This lopper handle supports the branch while the blade closes on it. Origin: main pivot axis, on the hub's back; handle toward +Y, angles from +X.

- Blade plate: 3.8 mm thick, behind the hub, turning 44° on your post. Hole 32 mm, countersunk 1.2 mm. Its shut edge lies at Z = 0 on an R55 arc centred at X 61, Y −35.5, ending at Y −67.
- Mating gear: a small sector with only three teeth of a 10-tooth wheel, module 4.65, 25°, 18 mm wide, tip radius 27.5, root radius 18.8, backlash 0.6. Shut, its teeth point to −44°, −80° and −116° from its own axis. Its axis, 53.5 mm off, travels from 119.3° to 163.2°. Centre a tooth at 120.3°.
- Screw: M8 left-hand, 14 mm shank, from the back.
- Grip: oval bore 30.4 × 21.4 mm, 92 mm deep, 0.8 mm ring 12 mm inside its mouth. It seats at X 10, Y 304.

Loads: 200 N at Y 267; wood 2.7 kN at Y −40; teeth 1.85 kN; post 4.8 kN. Damp, sappy. 150,000 yearly; keep it cheap and light.

One moulding in PA6-GF30 can be hub, gear, post, anvil and tube together, which is the cheapest and lightest way to join them.

The post is 31.7 mm across and 3.7 mm long, so it ends just under the plate's face. Its 2 mm root fillet is sunk 0.8 mm into the hub, and the plate's countersink clears the rest. A blind M8 hole runs up into a boss.

Four teeth of a 13-tooth wheel cover the mating axis's 44° sweep. The anvil's face repeats the edge's R55 arc, so the tip hooks toward the blade and holds the wood. Its back reaches 4 mm behind Z = 0 and blends into the root with a 10 mm radius, since the wood's force bends it there.

The tube is 31 × 22 mm, which stretches the grip, and has a groove for the ring. Its tapered core leaves 1.5 mm of wall at the end and more toward the hub, where bending peaks. A recess, pockets and 2.5 mm blind cores keep thick places from forming voids.

The model, in build123d:

```python
"""Anvil handle."""

from math import acos, copysign, cos, pi, radians, sin, tan
from build123d import *

MODULE, PRESSURE_ANGLE, BACKLASH = 4.65, 25, 0.6
LARGE_Z, LARGE_TEETH, LARGE_R, LARGE_TIP_R, LARGE_FOOT, LARGE_ROUND = 13, 4, 25.5, 34, 10, 1.8
TIP_ROUND, FLANK_START = 0.8, 0.2  # the flank starts this far outside the base circle; the contact ratio is 1.07
LINK_ANGLE = 119.3  # main pivot to second pivot, jaws shut
MESH = 1  # the large sector's second tooth stands this far past the line of centres
BOSS_D, THROAT_ANGLE, THROAT_FLAT = 14.5, -30, 18
LARGE_RECESS_R, LARGE_RECESS_FLAT = 20, 13.3
EDGE_ROUND, FLOOR_ROUND, RECESS_ROUND = 0.6, 1, 1.5
HUB_THICK, FLOOR, WALL = 18, 4, 3.2
DRAFT, POCKET_DRAFT, CORE_DRAFT = 0.5, 1.5, 1
TUBE_WIDE, TUBE_OFFSET = 31, 10
BLEND_LONG, BLEND_SWELL, CROWN_DROP = 10, 2, 0.2
TUBE_DEEP, END_WALL = 22, 1.5
ANVIL_TUBE_END = 304
LEAD_IN = 0.5
ANVIL_FLAT_END = 37
RELIEF_AT, RELIEF_R = (-15, 28.5), 10  # room for the small sector's first tooth
MID = HUB_THICK - CROWN_DROP - TUBE_DEEP / 2  # height of the tubes' axes and of the parting line
FACE_AT, FACE_R = (61, -35.5), 55
SPINE_AT, SPINE_R = (28.5, -19), 50
POCKET_OUTER_AT, POCKET_OUTER_R = (25.5, -25.5), 38
POCKET_INNER_AT, POCKET_INNER_R = (81, -27), 80.5
NOSE_ROUND = 1.5
POCKET_ROUND = 1.7
THROAT_ROUND = 20
CRESCENT_START = -10
ANVIL_ROOT, ANVIL_FRONT, ANVIL_SLOPE, POCKET_DEEP, WEB = -25.5, 14, 8, 10, 4
BACK_RIM = 4.5  # the anvil's rim behind the web
ANVIL_BACK, STEP_ROUND = 4, 10  # the anvil reaches this far behind the cutting edge, and blends gently into its root
THROAT_PLANE = Plane.YZ.rotated((0, 0, THROAT_ANGLE)).offset(THROAT_FLAT)
FRONT = Plane((0, ANVIL_ROOT, ANVIL_FRONT), x_dir=(1, 0, 0)).rotated((ANVIL_SLOPE, 0, 0))
BORE_START, PILOT_D, PILOT_LONG, PILOT_Z = 15.5, 4, 10, 9
ANVIL_PILOT_AT = (10, 23)
TOOTH_WALL_END = 31
CORE_D, CORE_COVER = 2.5, 3.5
LARGE_CORES_R = 25.3
LARGE_CORE_LONG = 4.5
SPINE_CORE_START, SPINE_CORE_ARC = 173, 42
ANVIL_CORES = ((2.5, -22.5), (-11.5, -19.5), (21, 10), (5, -59))
POST_CORES, POST_CORES_R = 12, 10  # in the main post's end; the ribs between them back its rim
HEEL_Y = -22
MAIN_HOLE_D = 32
PLATE_THICK = 3.8
MAIN_PLAY = 0.3
POST_LONG = PLATE_THICK - 0.1  # the posts end under the plate's face: the screws set the drag and take up wear
POST_ROUND, POST_SUNK = 2, 0.8  # the fillet at a post's root is partly sunk in the hub's back
THROAT_LAND = 1  # shuts the main post's sunk fillet against sap and chips
THREAD_D, PITCH, SCREW_LONG = 8, 1.25, 14  # ISO metric M8
TAP_DRILL_D, TAP_DEEP, TAP_DRILL_DEEP, MOUTH_D = 6.8, SCREW_LONG + 1.5 * PITCH, SCREW_LONG + 3 * PITCH, 9
GRIP_LONG, GRIP_WIDE = 109, 34.5
BARB_AT, BARB_DEEP, BARB_LEAD, BARB_BACK = 12, 0.8, 2.5, 0.3  # a ring in the grip that drops into a groove round the tube
GRIP_SEAT = GRIP_LONG - GRIP_WIDE / 2
BASE = (Align.CENTER, Align.CENTER, Align.MIN)
FAR, OVERLAP, TUCK = 200, 2, 0.1


def tapered(outline, start, end, angle):
    """The outline at height start, narrowing by the draft angle toward height end."""
    with BuildPart() as body:
        extrude(Pos(Z=start) * outline, end - start, dir=(0, 0, 1))
        draft(body.faces().filter_by(Plane.XY, reverse=True), Plane.XY.offset(start), copysign(angle, end - start))
    return body.part


def drafted(outline, back):
    """The outline, widest at the parting line and drafted toward the back and the front."""
    return tapered(outline, MID, back, DRAFT) + tapered(outline, MID, HUB_THICK, DRAFT)


def drilled(d, deep):
    """A blind hole along +Z that ends in a 118 degree point."""
    with BuildPart() as hole:
        Cylinder(d / 2, deep, align=BASE)
        with Locations((0, 0, deep)):
            Cone(d / 2, 0, d / 2 / tan(radians(59)), align=BASE)
    return hole.part


def tooth(z, root_r, tip_r, foot, root_round):
    """One tooth along +X: two arcs through the involute, flaring to its foot."""
    pitch_r, angle = MODULE * z / 2, radians(PRESSURE_ANGLE)
    base_r = pitch_r * cos(angle)

    def flank(r):
        a = acos(base_r / r)
        half = (pi * MODULE - BACKLASH) / (4 * pitch_r) + tan(angle) - angle - tan(a) + a
        return r * cos(half), r * sin(half)

    with BuildSketch() as outline:
        with BuildLine():
            face = ThreePointArc(flank(tip_r), flank((tip_r + pitch_r) / 2), flank(pitch_r))
            lower = TangentArc(face @ 1, flank(base_r + FLANK_START), tangent=face % 1)
            root = TangentArc(lower @ 1, (root_r - root_round, foot / 2), tangent=lower % 1)
            Line(face @ 0, ((face @ 0).X, 0))
            Polyline(root @ 1, (0, foot / 2), (0, 0))
            mirror(about=Plane.XZ)
        make_face()
        fillet(outline.vertices().group_by(Axis.X)[-1].filter_by(lambda v: abs(v.Y) > 0.1), TIP_ROUND)
    return outline.sketch


def sector(z, count, root_r, tip_r, foot, root_round, first):
    """A disc with count teeth, counter-clockwise from the angle first."""
    with BuildSketch() as outline:
        Circle(root_r)
        with PolarLocations(0, count, 0, 360 / z * count):
            add(tooth(z, root_r, tip_r, foot, root_round))
        fillet(outline.vertices().filter_by(lambda v: abs(Vector(v).length - root_r) < 0.01), root_round)
    return Rot(Z=first) * outline.sketch


def recess(radius, flat, angle):
    """The D-shaped room round a hub's boss; its flat faces the angle."""
    deep = HUB_THICK - FLOOR
    with BuildSketch() as outline:
        Circle(radius)
        split(bisect_by=Plane.YZ.offset(flat), keep=Keep.BOTTOM)
        fillet(outline.vertices().group_by(Axis.X)[-1], RECESS_ROUND)
    with BuildPart() as room:
        add(tapered(outline.sketch, HUB_THICK, FLOOR, POCKET_DRAFT))
        with Locations((0, 0, FLOOR)):
            Cone(BOSS_D / 2 + deep * tan(radians(POCKET_DRAFT)), BOSS_D / 2, deep, align=BASE, mode=Mode.SUBTRACT)
        fillet(room.edges().group_by(Axis.Z)[0], FLOOR_ROUND)
    return Rot(Z=angle) * room.part


def hub(outline, room, post_d):
    post_r = post_d / 2
    with BuildPart() as disc:
        add(drafted(outline, 0))
        add(room, mode=Mode.SUBTRACT)
        fillet(disc.edges().group_by(Axis.Z)[-1], EDGE_ROUND)
        with Locations((0, 0, -POST_LONG)):  # the post is moulded apart from the plate, with running play
            Cylinder(post_r, POST_LONG, align=BASE)
        with Locations((0, 0, POST_SUNK - POST_ROUND)):
            Cylinder(post_r + POST_ROUND, POST_ROUND, align=BASE)
            Torus(post_r + POST_ROUND, POST_ROUND, mode=Mode.SUBTRACT)
    return disc.part


def screw_hole():  # the countersunk blind hole in a post, tapped to its screw's hand
    with BuildPart() as hole:
        with Locations((0, 0, -POST_LONG)):
            add(drilled(TAP_DRILL_D, TAP_DRILL_DEEP))
            Cylinder(THREAD_D / 2, TAP_DEEP, align=BASE)
            Cone(MOUTH_D / 2, 0, MOUTH_D / 2, align=BASE)
    return hole.part


def across(x, y):
    """The plane across a tube's axis at y, facing the grip."""
    return Plane((x, y, MID), x_dir=(1, 0, 0), z_dir=(0, 1, 0))


def behind(flat_end):
    """All that lies behind a flat back, which ramps away at 45 degrees from flat_end."""
    with BuildPart() as room:
        with BuildSketch(Plane.YZ):
            Polygon((-FAR, 0), (-FAR, -TUBE_DEEP), (flat_end + TUBE_DEEP, -TUBE_DEEP), (flat_end, 0), align=None)
        extrude(amount=FAR, both=True)
    return room.part


def barb(wall):  # the oval ring, wall outside the tube, along +Z from the grip's mouth
    r = TUBE_WIDE / 2 + wall
    with BuildPart() as ring:
        with BuildSketch(Plane.XZ):
            Polygon((r - BARB_DEEP, BARB_AT), (r + BARB_DEEP, BARB_AT - 2 * BARB_LEAD), (r + BARB_DEEP, BARB_AT + 2 * BARB_BACK), align=None)
        revolve(axis=Axis.Z)
        scale(by=(1, (TUBE_DEEP / 2 + wall) / r, 1), about=(0, 0, 0))
    return ring.part


def tube(x, end, flat_end, hub_r):
    with BuildPart() as bar:
        for y, swell in ((0, BLEND_SWELL), (hub_r + BLEND_LONG, 0)):
            with BuildSketch(across(x, y)):
                Ellipse(TUBE_WIDE / 2, TUBE_DEEP / 2 + swell)
        loft()
        extrude(bar.faces().sort_by(Axis.Y)[-1], end - hub_r - BLEND_LONG)
        chamfer(bar.edges().sort_by(Axis.Y)[-1], LEAD_IN)
        split(bisect_by=Plane.XY.offset(HUB_THICK), keep=Keep.BOTTOM)
        add([behind(flat_end), across(x, end - GRIP_SEAT).location * barb(0)], mode=Mode.SUBTRACT)
        Cylinder(hub_r - OVERLAP, FAR, mode=Mode.SUBTRACT)
    return bar.part


def bore(x, end, flat_end, kept, pilot):  # a tube's tapered hollow, which ends round the outline kept, and its pilot
    with BuildPart() as room:
        for y in (BORE_START, end):
            wall = END_WALL + (end - y) * tan(radians(DRAFT))
            with BuildSketch(across(x, y)):
                Ellipse(TUBE_WIDE / 2 - wall, TUBE_DEEP / 2 - wall)
        loft()
        add(Pos(0, flat_end + OVERLAP, WALL) * Rot(X=-CORE_DRAFT) * behind(0), mode=Mode.SUBTRACT)
        extrude(kept, HUB_THICK, dir=(0, 0, 1), mode=Mode.SUBTRACT)
        with Locations(Plane((*pilot, PILOT_Z), z_dir=(0, -1, 0))):
            Cone(PILOT_D / 2, PILOT_D / 2 - PILOT_LONG * tan(radians(POCKET_DRAFT)), PILOT_LONG, align=BASE)
    return room.part


def anvil_bore():  # it ends round the hub and the first tooth
    with BuildSketch() as kept:
        Circle(LARGE_RECESS_R + WALL)
        Trapezoid(LARGE_FOOT, TOOTH_WALL_END, 90 - POCKET_DRAFT, align=(Align.CENTER, Align.MIN))
    return bore(TUBE_OFFSET, ANVIL_TUBE_END, ANVIL_FLAT_END, kept.sketch, ANVIL_PILOT_AT)


def cores(mouths, top=HUB_THICK - CORE_COVER):  # drafted blind holes from the back
    with BuildPart() as pins:
        add([tapered(mouth, -ANVIL_BACK, top, DRAFT) for mouth in mouths.faces()])
    return pins.part


def crescent(outer_at, outer_r, inner_at, inner_r, nose):
    """What lies between two arcs in front of the main pivot, with a round nose."""
    with BuildSketch() as outline:
        with Locations(outer_at):
            Circle(outer_r)
        with Locations(inner_at):
            Circle(inner_r, mode=Mode.SUBTRACT)
        split(bisect_by=Plane.XZ.offset(-CRESCENT_START))
        fillet(outline.vertices().sort_by(Axis.Y)[0], nose)
    return outline.sketch


def anvil():
    """The jaw: a sloping front with a pocket, and a back that sweeps out behind the cutting edge."""
    face_r = FACE_R - MID * tan(radians(DRAFT))  # the drafted face passes through FACE_R at the cutting edge
    with BuildSketch() as hollow:
        add(crescent(POCKET_OUTER_AT, POCKET_OUTER_R, POCKET_INNER_AT, POCKET_INNER_R, POCKET_ROUND))
        Circle(LARGE_R - EDGE_ROUND, mode=Mode.SUBTRACT)
        fillet(hollow.vertices().sort_by(Axis.Y)[-2:], POCKET_ROUND)
    with BuildPart() as pocket:
        add(tapered(hollow.sketch, HUB_THICK, -ANVIL_BACK, POCKET_DRAFT))
        split(bisect_by=FRONT.offset(-POCKET_DEEP))
        fillet(pocket.faces().filter_by(FRONT).edges(), FLOOR_ROUND)
    with BuildPart() as back_pocket:
        add(tapered(crescent(POCKET_OUTER_AT, POCKET_OUTER_R, FACE_AT, FACE_R + BACK_RIM, POCKET_ROUND), -ANVIL_BACK, MID, POCKET_DRAFT))
        split(bisect_by=FRONT.offset(-POCKET_DEEP - WEB), keep=Keep.BOTTOM)
    with BuildPart() as step:  # room for the plate
        with Locations((0, ANVIL_ROOT - STEP_ROUND)):
            Box(FAR, FAR, FAR, align=(Align.CENTER, Align.MIN, Align.MAX))
        fillet(step.edges().group_by(Axis.Z)[-1].sort_by(Axis.Y)[0], STEP_ROUND)
    with BuildSketch() as outline:  # the working face blends into the hub's flat
        with Locations((0, CRESCENT_START)):
            Rectangle(LARGE_R, CRESCENT_START - ANVIL_ROOT, align=(Align.MIN, Align.MAX))
        split(bisect_by=THROAT_PLANE.offset(-TUCK), keep=Keep.BOTTOM)
        add(crescent(SPINE_AT, SPINE_R, FACE_AT, face_r, NOSE_ROUND))
        fillet(outline.vertices().sort_by_distance(on_face(HEEL_Y))[0], THROAT_ROUND)
    with BuildPart() as jaw:
        add(drafted(outline.sketch, -ANVIL_BACK))
        split(bisect_by=FRONT, keep=Keep.BOTTOM)
        add([step.part, pocket.part, back_pocket.part], mode=Mode.SUBTRACT)
        Cylinder((LARGE_R + LARGE_RECESS_R) / 2, FAR, mode=Mode.SUBTRACT)
        fillet(jaw.faces().filter_by(FRONT).sort_by(Axis.Z)[-1].edges().filter_by(lambda e: e.center().Y < ANVIL_ROOT), EDGE_ROUND)
    return jaw.part


def anvil_arm():
    """Tube, large sector and anvil, before the tube and the post are hollowed."""
    step = 360 / LARGE_Z
    first = LINK_ANGLE + MESH - step
    with BuildSketch() as outline:
        add(sector(LARGE_Z, LARGE_TEETH, LARGE_R, LARGE_TIP_R, LARGE_FOOT, LARGE_ROUND, first))
        split(bisect_by=THROAT_PLANE, keep=Keep.BOTTOM)
    with BuildSketch() as mouths:
        with BuildLine(mode=Mode.PRIVATE):
            spine = CenterArc((Vector(SPINE_AT) + POCKET_OUTER_AT) / 2, (SPINE_R + POCKET_OUTER_R) / 2, SPINE_CORE_START, SPINE_CORE_ARC)
        SlotArc(spine, CORE_D)
        with PolarLocations(LARGE_CORES_R, LARGE_TEETH, first, step * LARGE_TEETH):
            SlotOverall(LARGE_CORE_LONG, CORE_D)
        with Locations(*ANVIL_CORES):
            Circle(CORE_D / 2)
    with BuildSketch() as post_mouths:
        with PolarLocations(POST_CORES_R, POST_CORES):
            Circle(CORE_D / 2)
    with BuildSketch() as land:
        add(outline.sketch)
        split(bisect_by=THROAT_PLANE.offset(-THROAT_LAND))
    with BuildPart() as arm:
        add(tube(TUBE_OFFSET, ANVIL_TUBE_END, ANVIL_FLAT_END, LARGE_R))
        split(bisect_by=THROAT_PLANE.offset(-EDGE_ROUND), keep=Keep.BOTTOM)
        with Locations(RELIEF_AT):
            Cylinder(RELIEF_R, FAR, mode=Mode.SUBTRACT)
        add(hub(outline.sketch, recess(LARGE_RECESS_R, LARGE_RECESS_FLAT, THROAT_ANGLE), MAIN_HOLE_D - MAIN_PLAY))
        add(tapered(land.sketch, MID, 0, DRAFT))
        add(anvil())
        add(cores(mouths).split(FRONT.offset(-CORE_COVER), Keep.BOTTOM), mode=Mode.SUBTRACT)
        add(cores(post_mouths, FLOOR - CORE_COVER), mode=Mode.SUBTRACT)
    return arm.part


def on_face(y):
    """The point of the anvil's working face, and of the shut cutting edge, at y."""
    return Vector(FACE_AT[0] - (FACE_R**2 - (y - FACE_AT[1]) ** 2) ** 0.5, y)


with BuildPart() as handle:
    add(anvil_arm())
    add([screw_hole(), anvil_bore()], mode=Mode.SUBTRACT)

result = handle.part
```
